Behind a wall fan's panel, a square duct lines the opening, carries the shutter and keeps water off the wiring. Datum: fan axis, x right, y up; depth from the wall's room face.

- Passes a 340 mm square opening.
- Panel bosses for 2.9 mm screws: depth 0, radius 166, on the diagonals.
- The panel's round air duct passes through: 307.6 mm across at depth 0, ending at depth 74; motor struts to depth 86.
- A 6 mm cable passes at radius 157, 20° below the right-hand horizontal.
- A 3 mm thick arm passes at x 151.5, sweeping y −97 to −144.
- Four slats, 318 mm long, turn on 4 mm pins reaching x ±164.6, at y 140, 65, −10 and −85, depth 103.8. They go in from outside.
- A link beside them reaches x 158.5 at depth 79 to 96.
- A frame closes the pins' seats, with 2.9 mm screws at x ±164.6, y 102.5 and −47.5.
- Sun, rain; water drains outdoors. 50,000 a year.

Sun and rain call for ASA, and the shape suits one straight-pull moulding. The duct is 324 mm square at its outer end, with 2 mm walls and a 336 mm rim that passes the opening with 2 mm a side.

The mould's 1° of draft is turned to use: the duct widens outward, so the floor falls about 1.8 mm toward the outside. Two weep holes at the floor's end let the water out.

A 2 mm bulkhead at the room end keeps the wet from the wiring. It is cut only for the air duct, cable, arm and screws. The screw slots are 5.3 × 3.3 mm and lie radially, so the sleeve can shrink or grow against the panel.

The slats' pins lie in seats 4.4 mm wide, open to the rear, so the slats drop in without being bent. The duct's side walls leave 1 mm at each end of a slat.

The part in CadQuery (millimetres):

```python
"""Sleeve. z points toward the room, and the wall's room face (depth 0) is at z = -32."""

from math import asin, degrees, radians, sin
import cadquery as cq

WALL = 2.5
THIN = 2
DRAFT = 1
PLAY = 0.2
SKIRT = 32
BOSS_D, PILOT, CLEAR = 6.2, 2.3, 3.3  # for 2.9 mm tapping screws
SLEEVE, SLEEVE_R, BACK = 324, 6, 138
RIM, RIM_R, RIM_T = 336, 12, 3
COLLAR_R, LUGS, LUG_R, WEEPS = 154.2, (45, 135, 225, 315), 166, (-100, 100)
SLATS = 4
SLAT_PITCH = 75
SLAT_T = 1.8
PIVOT_D = 4
TOP_PIVOT = 140
CRANK = 20
CRANK_ANGLE = 42
ARM_X = 151.5
LINK_TAIL = 40
FRAME_X = 164.6
WINDOW = SLEEVE - 2 * THIN
PIVOTS = [TOP_PIVOT - i * SLAT_PITCH for i in range(SLATS)]
MIDDLE = sum(PIVOTS) / SLATS
FRAME_SCREWS = [(x, MIDDLE + y) for x in (-FRAME_X, FRAME_X) for y in (-SLAT_PITCH, SLAT_PITCH)]
SHUT = degrees(asin((PIVOT_D + SLAT_T) / 2 / SLAT_PITCH))  # each slat lies on the bead of the next
CRANK_Y = CRANK * sin(radians(CRANK_ANGLE - SHUT))
FORK_Y = PIVOTS[-1] + CRANK_Y - LINK_TAIL
STROKE = 28.5
SLIDER_T = 3
FORK_ROOT = 18
FORK_FALL = 6
CABLE_D = 6
CABLE_ANGLE = -20


def block(width, length, z0, z1, draft=DRAFT, r=0):
    """A rectangle at z0, drawn to z1 and narrowing on the way."""
    outline = cq.Sketch().rect(width, length)
    if r:
        outline = outline.vertices().fillet(r).reset()
    return cq.Workplane("XY", origin=(0, 0, z0)).placeSketch(outline).extrude(z1 - z0, taper=draft)


def posts(r, z0, z1, draft=DRAFT):
    """A circle at z0 on each frame screw, drawn to z1 and narrowing on the way."""
    return cq.Workplane("XY", origin=(0, 0, z0)).pushPoints(FRAME_SCREWS).circle(r).extrude(z1 - z0, taper=draft)


def rim_notches():
    """Open seats for the slats' pins, and weep holes at the floor's outer end."""
    seat = block(14, PIVOT_D + 2 * PLAY, -BACK, PIVOT_D + 2 * PLAY - BACK)
    weep = block(12, 14, -BACK, RIM_T + 2 - BACK, 3)
    seats = [seat.translate((x, y, 0)) for x in (-FRAME_X, FRAME_X) for y in PIVOTS]
    return seats + [weep.translate((x, -FRAME_X, 0)) for x in WEEPS]


def sill_step():
    return block(WINDOW - 2 * PLAY, 24, -BACK, 1 - BACK, 3).translate((0, -WINDOW / 2, 0))


sleeve = (
    block(SLEEVE, SLEEVE, -BACK, -SKIRT, r=SLEEVE_R)
    .faces(">Z")
    .edges()
    .fillet(WALL)
    .union(block(RIM, RIM, -BACK, RIM_T - BACK, r=RIM_R))
    .union(posts(BOSS_D / 2 + 0.1, -BACK, 12 - BACK))
    .cut(posts(PILOT / 2, -BACK, 10 - BACK, 0.5))
    .cut(block(WINDOW, WINDOW, -BACK, -SKIRT - THIN, r=SLEEVE_R - THIN))
)
for notch in [*rim_notches(), sill_step()]:
    sleeve = sleeve.cut(notch)

# The bulkhead's openings: bell mouth, motor cable, slotted screw holes, and the slider's arm
openings = (
    cq.Workplane("XY", origin=(0, 0, -SKIRT))
    .circle(COLLAR_R)
    .extrude(-THIN)
    .polarArray(COLLAR_R, CABLE_ANGLE, 360, 1)
    .slot2D(2 * CABLE_D, CABLE_D)
    .extrude(-THIN)
    .polarArray(LUG_R, LUGS[0], 360, len(LUGS))
    .slot2D(CLEAR + 2, CLEAR)
    .extrude(-THIN)
)
arm_slot = block(SLIDER_T + 2, FORK_ROOT + STROKE + 6, -SKIRT - THIN, -SKIRT, draft=0, r=1).translate(
    (ARM_X, FORK_Y + FORK_FALL - STROKE / 2, 0)
)

result = sleeve.cut(openings).cut(arm_slot)
```
